Design the cooler that keeps a printer's filament solid above its hot end, at about 45 °C while some 4.6 W climb up a heat break from a block at 260 °C. With the filament's axis and the lower face as datum, the heat break enters from below with M6 thread to a height of 13 mm, an M6 tube fitting with 7 mm of thread enters from above, and a 4 mm feed tube passes between them and must meet the break on centre. Two M3 standoffs, 4.2 mm across, stand 3 mm into the rear face at ±6.5 mm and 25.3 mm up, and their screws must be reached from the front, where a fan blows; a sheet shroud is screwed on top with two M3 screws at ±9.5 mm, 5 mm forward. Room is 30 mm wide and 40 mm high, for 3,000 pieces a year.

Air comes from the front, so the fins must run front to back. That makes the cross-section constant in the same direction, and a sawn slice of 6063-T6 extrusion gives the whole shape: 25 mm wide, 34.5 mm high, 20 mm deep.

Five fins of 1.6 mm stand on each side of a 9 mm core, with gaps 2.6 mm wide and 8 mm deep. They offer about 37 cm². To shed 4.6 W at 20 K over the room they need some 60 W/m²K, which forced air in such narrow gaps should give; a test must confirm it.

Above the fins the section stays solid for 13.5 mm, because all the cross holes and top threads need metal. Two 3.4 mm holes run through from the front for the mounting screws, with 4.3 mm sockets at the rear that locate on the standoffs.

M6 is tapped 14.5 mm deep from below and 8.5 mm from above. Between the threads a 4.1 mm bore guides the tube on to the break's centre. Holes are drilled in a jig, then the piece is tumbled.

The model, in build123d:

```python
"""Heat sink. It stands on z = 0 about the filament's axis, and air passes along y."""

import math
from build123d import *

M3 = 3
M6 = 6
CLEAR3 = 3.4
EDGE = 0.3
CLINCH_HOLE = 4.2
PITCH = 2
TEETH = 20
PULLEY_R = PITCH * TEETH / (2 * math.pi)
BELT_TIP = 0.96
ARM_Z = 256.5
POST_X = 6.5
POST_D = 4.5
POST_Z = ARM_Z - PULLEY_R + BELT_TIP + POST_D / 2
NOZZLE_Z = 206.5
NOZZLE_CONE = 2
NOZZLE_HEX = 3
NOZZLE_THREAD = 7.5
BREAK_Z = NOZZLE_Z + NOZZLE_CONE + NOZZLE_HEX + NOZZLE_THREAD
BREAK_LOW = 5
BREAK_NECK = 3
BREAK_COLLAR = (7, 1)
BREAK_SEAT = BREAK_LOW + BREAK_NECK + BREAK_COLLAR[1]
SINK_Z, SINK_H, SINK_W, SINK_D = BREAK_Z + BREAK_SEAT, 34.5, 25, 20
SINK_CORE, FINS, FIN_T, FIN_PITCH = 9, 5, 1.6, 4.2
SHROUD_SCREWS = [(x, 5) for x in (-9.5, 9.5)]
FITTING_BORE = 4.1
Y = Vector(0, 1, 0)
Z = Vector(0, 0, 1)
UP = (Align.CENTER, Align.CENTER, Align.MIN)
DOWN = (Align.CENTER, Align.CENTER, Align.MAX)


def at(point, way=Z, x=None):
    """A place whose z points along way."""
    return Plane(point, x_dir=x, z_dir=way).location


def outline(*corners):
    """A polygon; a third number rounds that corner."""
    with BuildSketch() as s:
        flat = [c[:2] for c in corners]
        turn = sum(a[0] * b[1] - a[1] * b[0] for a, b in zip(flat, flat[1:] + flat[:1]))
        Polygon(*(flat if turn > 0 else flat[::-1]), align=None)
        for c in (c for c in corners if len(c) == 3):
            fillet(s.vertices().sort_by_distance((c[0], c[1], 0))[0], c[2])
    return s.sketch


EITHER = (-1, 1)


def sink_section():
    """The corners of the extrusion, with a round root between each two fins."""
    w, root, gap = SINK_W / 2, SINK_CORE / 2, FIN_PITCH - FIN_T
    side = [(w, 0, 0.5)]
    for low in (FIN_T + k * FIN_PITCH for k in range(FINS)):
        side += [(w, low, 0.5), (root, low, 1.3), (root, low + gap, 1.3), (w, low + gap, 0.5)]
    side.append((w, SINK_H, 0.5))
    return side + [(-x, z, r) for x, z, r in side[::-1]]


SINK_THREADS, SINK_BORE = (14.5, 8.5), FITTING_BORE  # M6 from below and from above; the bore between centres the feed tube on the heat break
SINK_SOCKET, SHROUD_DEPTH = (CLINCH_HOLE + 0.1, 3.5), 5.5  # the first takes a standoff's end
TAP_DRILL, M6_DRILL, TAP_ROOM = 2.5, 5, 1.5  # the drills for M3 and M6, and how much deeper than the thread they go


def drilled(d, depth):
    """A blind hole below z = 0, with the drill's point."""
    with BuildPart() as hole:
        revolve(Plane.XZ * outline((0, 0), (d / 2, 0), (d / 2, -depth), (0, -depth - d / 2 / math.tan(math.radians(59)))), Axis.Z)
    return hole.part


def tapped(d, depth, drill=TAP_DRILL):
    """A blind tapped hole below z = 0."""
    with BuildPart() as hole:
        Cylinder(d / 2, depth, align=DOWN)
        add(drilled(drill, depth + TAP_ROOM))
    return hole.part


def countersink(d):
    """A 90 degree cone below z = 0."""
    with BuildPart() as cone:
        Cone(0, d / 2, d / 2, align=DOWN)
    return cone.part


with BuildPart() as sink:
    extrude(Plane.XZ * outline(*sink_section()), SINK_D / 2, both=True)
    Cylinder(SINK_BORE / 2, SINK_H, align=UP, mode=Mode.SUBTRACT)
    for end, depth in zip((at((0, 0, 0), -Z), Pos(0, 0, SINK_H)), SINK_THREADS):
        add(end * tapped(M6, depth, M6_DRILL), mode=Mode.SUBTRACT)
    with Locations(*[(*p, SINK_H) for p in SHROUD_SCREWS]):
        add(tapped(M3, SHROUD_DEPTH), mode=Mode.SUBTRACT)
    with Locations(*[at((s * POST_X, -SINK_D / 2, POST_Z - SINK_Z), -Y) for s in EITHER]):
        Cylinder(CLEAR3 / 2, SINK_D, align=DOWN, mode=Mode.SUBTRACT)
        add([drilled(*SINK_SOCKET), countersink(SINK_SOCKET[0] + 2 * EDGE)], mode=Mode.SUBTRACT)

result = sink.part
```
